At a robot arm's elbow, this part joins the upper arm's tube to the output of the joint's drive, and shelters the plugs where two cable leads meet. The drive's output is a 63 mm disc with six M6 threads on a 48 mm circle and a hollow centre, standing 3 mm proud of a fixed 108 mm ring; the aluminium tube's end, turned to 54.2 mm, points at the joint's axis, 33 mm in front of the output's face, and stops 56 mm from the axis. The joint peaks at 174 N m, outdoors. Plugs that need a 22 mm hole must pass from the drive's centre and from the tube, and one lead leaves sideways in a loop and returns through a removable cover; 20 a year.

The joint needs a flange, a tube socket and a cable box in one place, so I mill all three from one 6061 billet. Separate pieces would put more bolted faces in the arm's load path.

The box is a cup, 100 mm outside and 92 inside, open away from the drive, so a key reaches the six M6 screws. They sit on an 8 mm floor, and each carries 174 / 6 / 0.024 = 1.2 kN by friction. A recess 2 mm deep centres the cup on the 63 mm disc and leaves 1 mm to the fixed ring.

The tube is bonded 49 mm deep, with 0.15 mm on the diameter for the glue. The peak moment presses there with 6 × 174,000 / (54 × 49²) = 8 MPa. Four 4 mm pins back up the bond.

Plugs pass a 24 mm hole in the floor and a 40 mm way from the tube; a 22 mm hole in the side lets the loop out. Four M3 threads in bosses on the wall hold the cover.

The model, in CadQuery:

```python
"""Elbow knuckle."""

import math
import cadquery as cq

PITCH = {2.5: 0.45, 3: 0.5, 4: 0.7, 5: 0.8, 6: 1, 12: 1.75, 25: 1.5}  # ISO 261, coarse; EN 60423
CLEAR = {2.5: 2.9, 3: 3.4, 4: 4.5, 5: 5.5, 6: 6.6}  # ISO 273, medium
PLUG_WAY = 22  # passes a Micro-Fit 2 x 6 with its latch
LEAD_IN = 0.5
OUTPUT_D, OUTPUT_PCD, PILOT_H = 63, 48, 2
OUTPUT_SEAT_Z = 8  # where the output screws' heads bear
UPPER_TUBE_D = 55
UPPER_TUBE_Z = 33
UPPER_SOCKET = (56, 105)
KNUCKLE_D, KNUCKLE_BORE, KNUCKLE_H, KNUCKLE_PCD = 100, 92, 66, 90
LOOP_ANGLE, LOOP_Z = 135, 40  # where the elbow's cable loop leaves the knuckle
BOND = 0.15
TUBE_WAY = 40
UPPER_SPIGOT = UPPER_TUBE_D - 0.8
TUBE_PIN_IN = 34
TUBE_PIN = (4, 8)


def polar(r, angle):
    return r * math.cos(math.radians(angle)), r * math.sin(math.radians(angle))


def drill(point, out, d, depth):
    """A drill's cut from a place on a face, with out pointing out of the metal."""
    plane = cq.Plane(origin=point, normal=out)
    return cq.Workplane(plane).circle(d / 2).extrude(-depth)


def make_room():
    """The cup's inside, which leaves four screw bosses blended into the wall."""
    bore_r, boss_at, boss_r, blend = KNUCKLE_BORE / 2, KNUCKLE_PCD / 2, 4.5, 8.5
    # the blend's centre, and where it meets the boss, for a boss on +x
    c = bore_r - blend
    wall_angle = math.degrees(
        math.acos((boss_at**2 + c**2 - (boss_r + blend) ** 2) / (2 * boss_at * c))
    )
    cx, cy = polar(c, wall_angle)
    share = boss_r / (boss_r + blend)
    tx, ty = boss_at + (cx - boss_at) * share, cy * share
    touch_r, touch_angle = math.hypot(tx, ty), math.degrees(math.atan2(ty, tx))

    room = cq.Workplane("XY", origin=(0, 0, OUTPUT_SEAT_Z)).moveTo(*polar(bore_r, wall_angle - 90))
    for a in (0, 90, 180, 270):
        room = (
            room.threePointArc(polar(bore_r, a - 45), polar(bore_r, a - wall_angle))
            .tangentArcPoint(polar(touch_r, a - touch_angle), relative=False)
            .threePointArc(polar(boss_at - boss_r, a), polar(touch_r, a + touch_angle))
            .tangentArcPoint(polar(bore_r, a + wall_angle), relative=False)
        )
    return room.close().extrude(KNUCKLE_H)


def make_shoulder_knuckle():
    """A cup on the reducer's output, with a socket for the upper arm's tube."""
    height = KNUCKLE_H + PILOT_H
    base = cq.Workplane("XY", origin=(0, 0, -PILOT_H))
    part = (
        base.circle(KNUCKLE_D / 2)
        .extrude(height)
        .union(
            base.box(
                UPPER_SOCKET[0] - 3, UPPER_TUBE_D + 11, height, centered=(False, True, False)
            )
        )
        .edges("|Z")
        .edges(cq.selectors.BoxSelector((1, -KNUCKLE_D, -height), (KNUCKLE_D / 2, KNUCKLE_D, height)))
        .fillet(12)
    )
    part = part.union(
        cq.Workplane("YZ", origin=(UPPER_SOCKET[0] - 3, 0, UPPER_TUBE_Z))
        .circle((UPPER_TUBE_D + 8) / 2)
        .extrude(UPPER_SOCKET[1] - UPPER_SOCKET[0] + 3)
    )
    part = part.cut(make_room())

    mouth = cq.Workplane("YZ", origin=(UPPER_SOCKET[1], 0, UPPER_TUBE_Z))
    part = (
        part.cut(mouth.circle((UPPER_SPIGOT + BOND) / 2).extrude(UPPER_SOCKET[0] - UPPER_SOCKET[1]))
        .faces(">X")
        .edges(cq.selectors.RadiusNthSelector(0))
        .chamfer(LEAD_IN)
    )
    part = part.cut(mouth.circle(TUBE_WAY / 2).extrude(38 - UPPER_SOCKET[1]))  # the wires drop through

    part = (
        part.cut(base.circle(OUTPUT_D / 2).extrude(PILOT_H))
        .faces("<Z")
        .edges(cq.selectors.NearestToPointSelector((0, 0, -PILOT_H)))
        .chamfer(LEAD_IN)
    )
    floor = cq.Workplane("XY")
    part = part.cut(
        floor.polarArray(OUTPUT_PCD / 2, 30, 360, 6).circle(CLEAR[6] / 2).extrude(OUTPUT_SEAT_Z)
    )
    part = part.cut(floor.circle(24 / 2).extrude(OUTPUT_SEAT_Z))

    rim = cq.Workplane("XY", origin=(0, 0, KNUCKLE_H)).polarArray(KNUCKLE_PCD / 2, 0, 360, 4)
    part = part.cut(rim.circle(3 / 2).extrude(-8))
    part = part.cut(rim.circle((3 - PITCH[3]) / 2).extrude(-(8 + 2 * PITCH[3])))

    for angle in (45, 135, 225, 315):
        y, z = polar((UPPER_TUBE_D + 8) / 2, angle)
        point = (UPPER_SOCKET[0] + TUBE_PIN_IN, y, UPPER_TUBE_Z + z)
        part = part.cut(drill(point, (0, y, z), TUBE_PIN[0], 5))
    return part


loop_x, loop_y = polar(KNUCKLE_D / 2, LOOP_ANGLE)
result = make_shoulder_knuckle().cut(
    drill((loop_x, loop_y, LOOP_Z), (loop_x, loop_y, 0), PLUG_WAY, 6)
)
```
